This part is the front and sides of a robot's upper arm, four a year, and links two servos of 5.7 N m stall torque. From the shoulder's roll axis, which runs along y, the driven disc has its face at y = 22 mm with eight M2.5 threads on a 22 mm circle, and the shoulder servo's case stays behind as the arm turns, sweeping a radius of 51 mm; the elbow axis runs along x at z = -192, with its servo's mounting faces at x = ±20.5 and M2.5 threads at (y, z) = (±17.3, -166) and (±11, -147.7). A separate rear plate is screwed to the shoulder servo's free-turning idler disc at y = -22 and has M3 threads in its flanges at x = ±20.5, y = -13.2, z = -76 and -128, the forearm's cheeks swing round the elbow 44.4 mm apart inside, and a lead must leave sideways through a 12 mm grommet.

The shoulder servo needs free room to turn and the elbow servo needs two walls, so the arm changes section on its way down. It starts as a flat plate on the driven disc and becomes a channel from z = -62, 11 mm beyond the swept radius. Below z = -171.5 it is flat again and 43.3 mm wide, so it passes between the forearm's cheeks.

One blank of 1.9 mm 5052-H32, laser cut and bent twice, gives all three. Slots of 2 mm relieve the bend ends. The walls stand 0.2 mm off the elbow servo each side, and its screws draw them in.

The weakest place is the flat part between the upper two slots, 33.5 mm wide. Its section modulus in its own plane is 355 mm³, so full stall gives 5,700 / 355 = 16 MPa. The elbow's stall bends it across its thickness, where the modulus is only 20 mm³: alone, the plate would see 5,700 / 20 = 285 MPa, above the sheet's yield of some 190 MPa. The rear plate, 45.9 mm away on the idler disc, turns that moment into a push and pull of 124 N, or 2 MPa, so the arm must not run without it. The two 25 mm holes, at z = -89 and -151, give reach to the leads. The plate has no third one above them, since a hole at z = -27 would be a finger trap: with the arm raised sideways it would open beside the shoulder servo, and as the arm comes down its edge would pass 2.4 mm in front of the servo's bracket with up to 5,700 / 27 = 211 N.

CAD program (CadQuery, mm):

```python
"""Upper arm."""

import cadquery as cq

T, R = 1.9, 2  # aluminium sheet and its inside bend radius
K = T + R  # from a wall's outside to the end of the bend
PLATE = 3.04
CLEAR = {2: 2.4, 2.5: 2.9, 3: 3.4, 4: 4.5, 5: 5.5}
PLAY = 0.2  # a side, between a fork or channel and what slides into it; the screws draw it up
LARGE_LUG, LARGE_FACE, LARGE_CIRCLE, LARGE_THREAD = 17.5, 22, 22, 2.5
LARGE_LUGS = ((17.3, -4), (17.3, -26), (11, -44.3))
UPPER_ARM = 192
UPPER_BACK = LARGE_LUG + PLATE  # half the width of the elbow servo with its shims, and of the upper arm's back
UPPER_IN = UPPER_BACK + PLAY
UPPER_TOP, UPPER_END, UPPER_SIDE = 15, -188, (-171.5, -62)
UPPER_HOLES, UPPER_HOLE_D, UPPER_SCREWS, UPPER_SCREW_Y = (-89, -151), 25, (-76, -128), -13.2  # no hole beside the shoulder servo, where it would trap a finger
LEAD_HOLE = 12
UPPER_LEAD_HOLE = (6, -116)


def pair(*points):
    """The points and their mirror images."""
    return [(side * u, v) for u, v in points for side in (-1, 1)]


def web():
    """Workplane (x, z) on the web's outside that extrudes toward -y."""
    return cq.Workplane("XZ", origin=(0, LARGE_FACE + T, 0))


def web_plate(width, z0, z1):
    return web().center(0, (z0 + z1) / 2).rect(width, z1 - z0).extrude(T)


FAR_LUGS = pair(*LARGE_LUGS[1:])
ELBOW_LUGS = [(y, -UPPER_ARM - v) for y, v in FAR_LUGS]

half = UPPER_IN + T
depth = 2 * (LARGE_FACE + T)
side_length = UPPER_SIDE[1] - UPPER_SIDE[0]

# The channel: back, bends and side walls
channel = (
    cq.Workplane("XY", origin=(0, 0, UPPER_SIDE[0]))
    .rect(2 * half, depth)
    .extrude(side_length)
    .edges("|Z and >Y")
    .fillet(K)
)
inside = (
    cq.Workplane("XY", origin=(0, -T, UPPER_SIDE[0]))
    .rect(2 * UPPER_IN, depth)
    .extrude(side_length)
    .edges("|Z and >Y")
    .fillet(R)
)
channel = channel.cut(inside).edges("|X and <Y").fillet(2)

# Holes through both side walls
side_holes = (
    cq.Workplane("YZ")
    .pushPoints(ELBOW_LUGS)
    .circle(CLEAR[2.5] / 2)
    .pushPoints([(UPPER_SCREW_Y, z) for z in UPPER_SCREWS])
    .circle(CLEAR[3] / 2)
    .pushPoints([UPPER_LEAD_HOLE])
    .circle(LEAD_HOLE / 2)
    .extrude(half + 1, both=True)
)
channel = channel.cut(side_holes)

# The flat ends of the web, with a bend relief in each edge
top = web_plate(2 * half, UPPER_SIDE[1], UPPER_TOP).edges("|Y and >Z").fillet(6)
end = web_plate(2 * (half - 1), UPPER_END, UPPER_SIDE[0])
top = top.cut(web().pushPoints(pair((half, UPPER_SIDE[1] + 1))).slot2D(2 * (K + 2), 2).extrude(T))
end = end.cut(web().pushPoints(pair((half, UPPER_SIDE[0] - 1))).slot2D(2 * (K + 2), 2).extrude(T))

# The pattern of the servo's output disc
top = top.cut(web().polarArray(LARGE_CIRCLE / 2, 45, 360, 4).circle(CLEAR[LARGE_THREAD] / 2).extrude(T))
top = top.cut(web().circle((LARGE_CIRCLE / 2 - 1) / 2).extrude(T))

arm = channel.union(top).union(end)
arm = arm.cut(web().pushPoints([(0, z) for z in UPPER_HOLES]).circle(UPPER_HOLE_D / 2).extrude(T))

result = arm
```
